Please design the short shaft that takes the twist drive from a belt pulley to a bevel gear inside a robot's wrist. Measure in mm from the inner bearing's outboard face, outward positive.

- Gear: bore 12, from −21 to −6, with an M4 set screw at −11.
- Bearings: 12 x 24 x 6, at −6 to 0 and 14 to 20. A fixed sleeve of 20 bore surrounds the space between them.
- Lip seal for a 12 shaft, from 21 to 25.
- Pulley: 20 teeth of 5 mm pitch, bore 8, from 27.5 to 39.5, with a 2 x 2 x 10 key and an axial M3 screw through a 35 x 2 washer. The belt's middle runs at 34.5.

Peak torque is 1.44 N m, both ways, at about 5,100 rpm. The gear side runs in grease and the pulley side is dry. The seal should last as long as the bearings. One per robot, 1,000 robots a year.

The seal decides the material and the finish. At 5,100 rpm its lip runs at π x 0.012 x 85 = 3.2 m/s, which would groove a soft shaft. So the shaft is turned from C45, the track under the lip is induction hardened, and both journals are ground in one holding.

The outer journal is 12.01 mm from 14 to 20 mm only. If it ran on to 27.5 mm, the outer bearing's ring, 0.01 mm tight, would be pressed across the lip's track and score it, and the seal would not last. So the shaft is 11.97 mm from 20 to 27.5 mm, and the ring slides over the track. The track is not part of the journal and is plunge ground as well, since the spiral left by turning would carry grease out under the lip.

A 14.5 mm collar, 14 mm long, separates the bearings. Each inner ring is pressed against one end of it, and it turns freely in the 20 mm sleeve.

At 27.5 mm the shaft steps down to 8 mm, and the pulley seats on that shoulder. The stub is 11.5 mm long, half a millimetre shorter than the pulley, so the end screw's washer clamps the pulley and not the shaft. The key seat is 1.2 mm deep. Counted as a 6.8 mm round bar, the stub sees 16 x 1,440 / (π x 6.8³) = 23 MPa, or 24 with the M3 hole taken out. The belt bends it too. At a pitch radius of 15.9 mm the peak torque pulls 1,440 / 15.9 = 90 N; doubled for the belt's tension, that is 180 N, 7 mm beyond the shoulder. This adds 32 x 180 x 7 / (π x 6.8³) = 41 MPa, or 42 with the hole. Together they make √(42² + 3 x 24²) = 59 MPa. C45 stands about 250 in rotating bending, which leaves room for the notches at key seat and shoulder.

A flat 0.5 mm deep gives the gear's set screw a face to bear on, and keeps its burr off the bore.

The part in build123d (millimetres):

```python
"""Bevel shaft. Z runs outward along its axis from the wrist's centre; the brief's zero, the inner bearing's outboard face, is at z = 38."""

import math
from collections import namedtuple
from build123d import *

def top(z, x=0, y=0):
    return Plane((x, y, z), (1, 0, 0), (0, 0, 1))


def right(y, x=0, z=0):
    return Plane((x, y, z), (1, 0, 0), (0, -1, 0))


def front(x, y=0, z=0):
    return Plane((x, y, z), (0, 1, 0), (1, 0, 0))


def polar(radius, angle, x=0, y=0):
    return x + radius * math.cos(math.radians(angle)), y + radius * math.sin(math.radians(angle))


def corners(*points):
    """An outline is a ring of circles (x, y, r), anticlockwise, joined by tangents; r < 0 is hollow. This gives it from corners and their radii."""
    circles = []
    for k, (x, y, r) in enumerate(points):
        a, b = ((Vector(*p[:2]) - Vector(x, y)).normalized() for p in (points[k - 1], points[(k + 1) % len(points)]))
        centre = Vector(x, y) + (a + b) * (r / abs(a.cross(b).Z))
        circles.append((centre.X, centre.Y, math.copysign(r, b.cross(a).Z)))
    return circles


def oblong(x0, x1, y0, y1, r):
    return corners((x0, y0, r), (x1, y0, r), (x1, y1, r), (x0, y1, r))


def normals(outline):
    """The outward direction, in degrees, of the tangent that leaves each circle."""
    return [math.degrees(math.atan2(b[1] - a[1], b[0] - a[0]) - math.acos((a[2] - b[2]) / math.dist(a[:2], b[:2])))
            for a, b in zip(outline, outline[1:] + outline[:1])]


Cut = namedtuple("Cut", "name kind face size depth at", defaults=[[(0, 0)]])
LEAD_IN = 0.5
PRESS = 0.02  # the bearings' inner rings have half as much interference (k5)
PITCH = {3: 0.5, 4: 0.7, 5: 0.8, 6: 1, 8: 1.25, 10: 1.5, 12: 1.75, 14: 1, 16: 2, 18: 1.5}
STUB_D, STUB_L, STUB_KEY, STUB_SCREW = 8, 11.5, (10, 2), 3  # the pulley sits on a tapped stub with a DIN 6885 key, beyond the shaft's shoulder
KEY_SUNK = 1.2
FLAT = 0.5  # depth of the flat that a set screw bears on
BELT_Y = 67.5
BEVEL_SEAT = right(-38)


def sleeve(bore, d, z0, z1):
    return [(bore / 2, z0), (d / 2, z0), (d / 2, z1), (bore / 2, z1)]


def stepped(z0, outside, inside):
    """A profile from z0 up: (diameter, z where it ends) for the outside and for the bore."""
    def wall(steps):
        starts = [z0] + [z for _, z in steps]
        return [point for (d, z), start in zip(steps, starts) for point in ((d / 2, start), (d / 2, z))]
    return wall(outside) + wall(inside)[::-1]


BEVEL_BEARING = (12, 24, 6)
BEVEL_SPAN = 14
PULLEY_FLANGE_T, COLLAR_Z = 2, -BEVEL_SEAT.origin.Y
BEVEL_STUB = top(BELT_Y - PULLEY_FLANGE_T)
BEVEL_END, BEVEL_JOURNAL = BEVEL_STUB.origin.Z + STUB_L, BEVEL_BEARING[0] + PRESS / 2
TRACK_D, TRACK_Z = BEVEL_BEARING[0] - 0.03, COLLAR_Z + BEVEL_SPAN + BEVEL_BEARING[2]  # the lip's track, plunge ground: the outer bearing's ring slides over it
BEVEL_SHAFT = stepped(18, [(BEVEL_JOURNAL, COLLAR_Z), (14.5, COLLAR_Z + BEVEL_SPAN), (BEVEL_JOURNAL, TRACK_Z), (TRACK_D, BEVEL_STUB.origin.Z), (STUB_D - 0.02, BEVEL_END)], [(0, BEVEL_END)])
KEY_SEAT = front(STUB_D / 2 - KEY_SUNK, 0, STUB_L / 2).location
BEVEL_SHAFT_CUTS = [Cut("flat", "pocket", front(BEVEL_BEARING[0] / 2 - FLAT, 0, 27), oblong(-9, 9, -3.2, 3.2, 3.1), FLAT + 0.5),
                    Cut("key seat", "pocket", Plane(BEVEL_STUB.location * KEY_SEAT), oblong(-STUB_KEY[1] / 2, STUB_KEY[1] / 2, -STUB_KEY[0] / 2, STUB_L / 2 + 2, 0.95), KEY_SUNK + 0.3)]
BEVEL_END_CUTS = [Cut("pulley screw", "tap", top(BEVEL_END), STUB_SCREW, 8)]


def arcs(outline):
    """Each circle of an outline with the direction where its arc starts, and its sweep."""
    ways = normals(outline)
    return [(x, y, r, ways[k - 1], (ways[k] - ways[k - 1]) % math.copysign(360, r)) for k, (x, y, r) in enumerate(outline)]


def sketch(outline, inset=0):
    spans = [[polar(r - inset, start + sweep * f, x, y) for f in (0, 0.5, 1)] for x, y, r, start, sweep in arcs(outline)]
    with BuildSketch() as flat:
        with BuildLine():
            for k, span in enumerate(spans):
                Line(spans[k - 1][2], span[0])
                ThreePointArc(*span)
        make_face()
    return flat.face()


def blended(points):
    """Lines and arcs through points (u, v), or (u, v, radius) where the corner is blended."""
    edges, here = [], Vector(*points[0])
    for before, point, after in zip(points, points[1:], points[2:] + [None]):
        corner = Vector(*point[:2])
        if len(point) == 2:
            edges.append(Edge.make_line(here, corner))
            here = corner
            continue
        a, b = ((Vector(*p[:2]) - corner).normalized() for p in (before, after))
        reach = point[2] / math.tan(math.radians(a.get_angle(b)) / 2)
        edges += [Edge.make_line(here, corner + a * reach), Edge.make_tangent_arc(corner + a * reach, -a, corner + b * reach)]
        here = corner + b * reach
    return edges


def drum(points, plane=Plane.XY):
    """A body of revolution about a plane's normal, through points (r, z) or (r, z, blend radius)."""
    return plane * Solid.revolve(Plane.XZ * Face(Wire(blended(points + points[:1]))), 360, Axis.Z)


def broken(profile, size=LEAD_IN):
    """A turned profile (r, z), anticlockwise, with a lead-in on every square outside corner."""
    out = []
    for k, point in enumerate(profile):
        a, b = (Vector(*p) - Vector(*point) for p in (profile[k - 1], profile[(k + 1) % len(profile)]))
        if point[0] > 0 and b.cross(a).Z > 0 and abs(a.dot(b)) < 1e-6 and min(a.length, b.length) > 2.2 * size:
            out += [tuple(Vector(*point) + way.normalized() * size)[:2] for way in (a, b)]
        else:
            out.append(point)
    return out


def turn(profile, size=LEAD_IN):
    revolve(Plane.XZ * Face(Wire.make_polygon(broken(profile, size))), Axis.Z)


def places(face, points):
    return [face.location * Pos(*point) for point in points]


def pilot_drill(cut):
    """Diameter and full depth of the drill that makes a hole, or goes before its tap or reamer."""
    if cut.kind == "tap":
        return round(cut.size - PITCH[cut.size], 1), cut.depth + 2 * PITCH[cut.size]
    return (round(cut.size - 0.2, 1) if cut.size < 13 else math.floor(cut.size) - 0.25, cut.depth + 1) if cut.kind == "ream" else (cut.size, cut.depth)


def hole_profile(cut):
    r = cut.size / 2
    if cut.kind == "spot":
        return sleeve(0, cut.size, 0, cut.depth)
    if cut.kind == "bore":
        return sleeve(0, cut.size, -cut.depth, 0)
    if cut.kind == "seat":
        return [(0, -cut.depth), (r, -cut.depth), (r, -LEAD_IN), (r + LEAD_IN, 0), (0, 0)]
    d, depth = pilot_drill(cut)
    step = [] if cut.kind == "drill" else [(d / 2, -cut.depth), (r, -cut.depth)]
    return [(0, -depth - 0.3 * d), (d / 2, -depth), *step, (r, 0), (0, 0)]


def machine(cuts):
    for cut in cuts:
        if cut.kind in ("face", "pocket"):
            extrude(cut.face * sketch(cut.size), cut.depth, cut.face.z_dir, mode=Mode.SUBTRACT)
        elif cut.kind == "slot":
            extrude(cut.face * sketch(cut.size), cut.depth, -cut.face.z_dir, mode=Mode.SUBTRACT)
        else:
            add([place * drum(hole_profile(cut)) for place in places(cut.face, cut.at)], mode=Mode.SUBTRACT)


profile = BEVEL_SHAFT
cuts = BEVEL_SHAFT_CUTS + BEVEL_END_CUTS
lead_in = LEAD_IN

with BuildPart() as piece:
    turn(profile, lead_in)
    machine(cuts)

result = piece.part
```
